Six UV tubes stand round a robot's column, and this plate holds their upper ends and carries the cap; 200 a year. From the column's axis, with bays at 90° and every 60° on, the tubes (28 mm thick at most) stand at radius 108 mm and are changed by moving 28 mm outward, then straight up; their holders, 12 mm in radius, hang below on M3 screws 16 mm to each side. M6 tie rods rise at radius 126 mm, at 0° and every 60° on; an inner rail takes M4 at (±14, 1) mm; a plug's 19 mm nut sits at (0, 22) mm; a 57 mm fan's air must leave behind the rail, at y below −25 mm. The cap, 146.5 mm in inside radius, rests on four supports at radius 131 mm, at 76°, 136°, 256° and 316°, each pushed or pulled with 43 N.

Changing a tube decides the shape. It must rise through the plate's level, so each bay has an open notch 32 mm wide: the thickest tube plus 2 mm each side. The notch starts at radius 120 mm, where the holder ends, and flares by 20° to guide the glass.

The plate is laser-cut from 4.76 mm 5052 aluminium, which gives the holders' M3 screws nine turns of thread. After drilling and tapping it is tumbled, since a sharp edge could scratch or crack a tube.

Six long rods never line up exactly, so their holes are 10 mm, under thick washers. The cap's supports are pressed in between notches and rod holes. A 24 mm hole clears the plug's nut.

Air leaves through five slots, each 7 mm wide, too narrow for a finger. The outer radius of 143 mm leaves 3.5 mm to the cap.

The part in CadQuery (millimetres):

```python
"""Upper lamp plate."""

import math
import cadquery as cq

PLATE = 4.76
CLEAR = {3: 3.4, 4: 4.5, 5: 5.5, 6: 6.6}  # clearance holes by thread
STANDOFF = {3: (4.2, 12), 4: (7.1, 20)}  # self-clinching standoffs: across, long


def pair(x, y):
    return [(-x, y), (x, y)]


def polar(r, degrees):
    return r * math.cos(math.radians(degrees)), r * math.sin(math.radians(degrees))


def circle_of(r, count, start=0):
    return [polar(r, start + 360 * k / count) for k in range(count)]


BAYS, COLUMN_TURN = 6, -16
LAMP_R = 108
LAMP_D_MOST = 28
HOLDER_R = 12
HOLDER_SCREW_X = 16
HOLDER_TAP = 3
LAMP_NOTCH_W, LAMP_NOTCH_FLARE = LAMP_D_MOST + 4, 20  # open notches in the upper plate
LAMP_WAY = HOLDER_R + LAMP_NOTCH_W / 2  # a tube is drawn so far out of its holders, then lifted
TIE_R = 126
TIE_HOLE = 10
UPPER_PLATE_R, CAP_SCREW_R = 143, 131
RAIL_Y = -24
RAIL_NUTS = pair(14, 25)
FAN_D = 57
AIR_SLOT, AIR_PITCH, OUTLET_AT = 7, 12, (0, -54)
COUPLING_AT = (0, 22)
COUPLING_HOLE = 24

BAY_TURNS = [cq.Location((0, 0, 0), (0, 0, 1), 360 * k / BAYS) for k in range(BAYS)]
HOLDER_SCREWS = [
    (turn * cq.Location((x, y, 0))).toTuple()[0][:2]
    for turn in BAY_TURNS
    for x, y in pair(HOLDER_SCREW_X, LAMP_R)
]
TIES = circle_of(TIE_R, BAYS)
CAP_SCREWS = [polar(CAP_SCREW_R, a) for a in (60 - COLUMN_TURN, 120 - COLUMN_TURN, 240 - COLUMN_TURN, 300 - COLUMN_TURN)]  # between the notches and the rod holes


def shifted(at, places):
    return [(at[0] + x, at[1] + y) for x, y in places]


RAIL_SCREWS = shifted((0, RAIL_Y), RAIL_NUTS)


def lamp_notch():
    """A tube's way up and out through the upper plate."""
    r, middle = LAMP_NOTCH_W / 2, LAMP_R + LAMP_WAY
    heel = cq.Vector(0, middle) + cq.Vector(*polar(r, -LAMP_NOTCH_FLARE))
    mouth = heel + cq.Vector(*polar(LAMP_NOTCH_W, 90 - LAMP_NOTCH_FLARE))
    return (
        cq.Workplane("XY")
        .moveTo(-heel.x, heel.y)
        .threePointArc((0, middle - r), (heel.x, heel.y))
        .lineTo(mouth.x, mouth.y)
        .lineTo(-mouth.x, mouth.y)
        .close()
        .extrude(PLATE)
    )


plate = cq.Workplane("XY").circle(UPPER_PLATE_R).extrude(PLATE)
notch = lamp_notch().val()
for turn in BAY_TURNS:
    plate = plate.cut(notch.moved(turn))

# round the corners where the notches meet the rim
plate = (
    plate.edges("|Z")
    .filter(lambda e: math.hypot(e.Center().x, e.Center().y) > UPPER_PLATE_R - 0.01 and abs(e.Center().y) > 1)
    .fillet(5)
)

plate = (
    plate.faces(">Z")
    .workplane(origin=(0, 0, PLATE))
    .pushPoints(RAIL_SCREWS)
    .hole(CLEAR[4])
    .pushPoints(HOLDER_SCREWS)
    .hole(HOLDER_TAP)
    .pushPoints(CAP_SCREWS)
    .hole(STANDOFF[4][0])
    .pushPoints(TIES)
    .hole(TIE_HOLE)
    .pushPoints([COUPLING_AT])
    .hole(COUPLING_HOLE)
)

for k in range(-2, 3):  # air slots, too narrow for a finger
    plate = (
        plate.pushPoints([(OUTLET_AT[0] + k * AIR_PITCH, OUTLET_AT[1])])
        .slot2D(2 * math.sqrt((FAN_D / 2) ** 2 - (k * AIR_PITCH) ** 2), AIR_SLOT, 90)
        .cutBlind(-PLATE)
    )

result = plate
```
